We need the rear cover of a tilting camera ball in a drone's nose. Datum is the ball's centre: x is the line of sight, y the tilt axis, z up. The ball's outside follows a 66.5 mm radius, flush with the nose round it, and meets the front cover at x = 0. Fork arms stand at y = ±40, and trunnion flanges 32 mm across turn with the ball on the tilt axis. A frame inside has its back at x = -8, with M3 threads at y = ±26, z = ±32. The cover must also hold an 81 g balance weight, 22 mm across and 25 mm long, lying radially from 39 mm out at 144° from the line of sight toward +z. A 3 mm stop pin, 27 mm from the tilt axis at 135° the same way, reaches 7 mm out toward the -y arm. Dust and 4 g launches are normal. Volume: 40 a year.

A thin round shell with posts and sockets inside would need a costly mould, so at this number I sinter it in PA12 and paint it.

The shell is half of a sphere's band with a 1.8 mm wall, cut flat at y = ±38, which leaves 2 mm to each fork arm. Openings of 33 mm clear the trunnion flanges. Four 9 mm posts reach in to the frame, each bored 3.4 mm, with the screw's head sunk in a 6.2 mm well so that it stays below the surface.

The balance weight goes in from inside, into a bore of 22.2 mm. A sleeve grips its outer 17 mm, and the shell closes the bore's end, so the weight can't fly outward if the glue lets go. For the stop pin, an 8 mm boss thickens the flat wall to 9 mm, and the pin is bonded 7 mm deep.

The part in build123d (millimetres):

```python
"""Ball back."""

import math
from build123d import *

BOND, GLUE_LINE = 0.2, 0.1  # play of a glued seat across it, and on one face
CLEAR = {2: 2.4, 2.5: 2.9, 3: 3.4, 4: 4.5, 5: 5.5, 6: 6.6, 8: 9}
TURRET_R = 66.5
TURRET_WALL = 1.8
BALL_HALF = 38
TILT_UP, TILT_DOWN = 110, 20  # from level, as parked
STOP_R = 27
FRAME_DEPTH = 16
SHELL_SCREW = (26, 32)
THERMAL_Z = -48
FACET_X = 60
HOOD_D = 18
HOOD = (26, 48)
TRIM_ANGLE, TRIM, TRIM_FROM = 144, (22, 25), 39  # the weight that balances the ball: from the line of sight; diameter and length; from the axis
UP = (0, 0, 1)
FORE = (1, 0, 0)
LEFT = (0, 1, 0)
RIGHT = (0, -1, 0)
CUT, KEEP = Mode.SUBTRACT, Mode.INTERSECT


def sin(degrees):
    return math.sin(math.radians(degrees))


def cos(degrees):
    return math.cos(math.radians(degrees))


def spot(place, point=(0, 0, 0)):
    return (place * Pos(*point)).position


def heading(place, way):
    return spot(place, way) - place.position


def corners_of(length, width):
    return [(i * length / 2, j * width / 2) for i in (-1, 1) for j in (-1, 1)]


def bend(before, corner, after, r):
    """Start, middle and end of the arc that rounds a corner."""
    a, b = (before - corner).normalized(), (after - corner).normalized()
    half = math.radians(a.get_angle(b)) / 2
    return corner + a * (r / math.tan(half)), corner + (a + b).normalized() * (r / math.sin(half) - r), corner + b * (r / math.tan(half))


def trace(corners, closed=False):
    """Lines and arcs through corners (x, y) or (x, y, radius)."""
    points = [Vector(*c[:2]) for c in corners]
    arcs = [bend(points[k - 1], p, points[(k + 1) % len(points)], c[2]) if len(c) > 2 else (p, None, p) for k, (p, c) in enumerate(zip(points, corners))]
    edges = []
    for k, (start, middle, end) in enumerate(arcs):
        if middle is not None:
            edges.append(Edge.make_three_point_arc(start, middle, end))
        following = arcs[(k + 1) % len(arcs)][0]
        if (closed or k < len(arcs) - 1) and (following - end).length > 1e-6:
            edges.append(Edge.make_line(end, following))
    return Wire(edges)


def outline(corners, plane=Plane.XY):
    return plane * Face(trace(corners, closed=True))


def oblong(x0, x1, y0, y1, r=0):
    return [(*p, r) if r else p for p in ((x0, y0), (x1, y0), (x1, y1), (x0, y1))]


def prism(corners, plane, start, end, mode=Mode.ADD):
    extrude(outline(corners, plane.offset(start)), end - start, dir=plane.z_dir, mode=mode)


def block(x0, x1, y0, y1, z0, z1, mode=Mode.ADD, r=0):
    prism(oblong(x0, x1, y0, y1, r), Plane.XY, z0, z1, mode)


def boss(start, way, d, length, mode=Mode.ADD):
    add(Solid.make_cylinder(d / 2, length, Plane(start, z_dir=way)), mode=mode)


def hole(start, way, d, depth):
    boss(start, way, d, depth, CUT)


TRUNNION_FLANGE = (32, 3)
SHELL_POSTS = corners_of(2 * SHELL_SCREW[0], 2 * SHELL_SCREW[1])
STOP_PIN_ANGLE = 180 - (TILT_UP - TILT_DOWN) / 2  # from the line of sight, so that the pin's swing is even about the fork
STOP_PIN = (STOP_R * cos(STOP_PIN_ANGLE), STOP_R * sin(STOP_PIN_ANGLE))
SHELL_SEAT = 6


def band(r, half, side):
    """A sphere between two flats, about y."""
    x = -side * math.sqrt(r * r - half * half)
    rim = Edge.make_three_point_arc((x, -half), (-side * r, 0), (x, half))
    return Solid.revolve(Face(Wire([rim, *Wire.make_polygon([(x, half), (0, half), (0, -half), (x, -half)], close=False).edges()])), 360, Axis.Y)


def ball_shell(side):
    """Half of the ball's band; x is the line of sight."""
    inner, half = TURRET_R - TURRET_WALL, FRAME_DEPTH / 2
    add(band(TURRET_R, BALL_HALF, side))
    block(*sorted((side * 0.1, side * (FACET_X if side > 0 else 70))), -50, 50, -70, 70, KEEP)
    with BuildPart(mode=Mode.PRIVATE) as room:
        add(band(inner, BALL_HALF - TURRET_WALL, side))
        block(FACET_X - 4, 70, -50, 50, -70, 70, CUT)
        for y, z in SHELL_POSTS:
            hole((side * half, y, z), (side, 0, 0), 9, 60)
        if side > 0:
            hole((HOOD[0] - 2, 0, THERMAL_Z), FORE, HOOD_D + 4, 40)
        else:
            hole((STOP_PIN[0], -BALL_HALF + 9, STOP_PIN[1]), RIGHT, 8, 10)
    add(room.part, mode=CUT)
    hole((0, -50, 0), LEFT, TRUNNION_FLANGE[0] + 1, 100)
    for y, z in SHELL_POSTS:
        hole((side * half, y, z), (side, 0, 0), CLEAR[3], 10)
        hole((side * (half + SHELL_SEAT), y, z), (side, 0, 0), 6.2, 60)


TRIM_IN_BALL = Rot(0, 90 - TRIM_ANGLE, 0) * Pos(0, 0, TRIM_FROM)

with BuildPart() as part:
    ball_shell(-1)
    with BuildPart() as socket:
        boss(spot(TRIM_IN_BALL, (0, 0, 8)), heading(TRIM_IN_BALL, UP), TRIM[0] + 3.4, TRIM[1])
        add(band(TURRET_R - 0.5, BALL_HALF, -1), mode=KEEP)
    hole(TRIM_IN_BALL.position, heading(TRIM_IN_BALL, UP), TRIM[0] + BOND, TRIM[1])
    hole((STOP_PIN[0], -BALL_HALF, STOP_PIN[1]), LEFT, 3 + GLUE_LINE, 7)

result = part.part
```
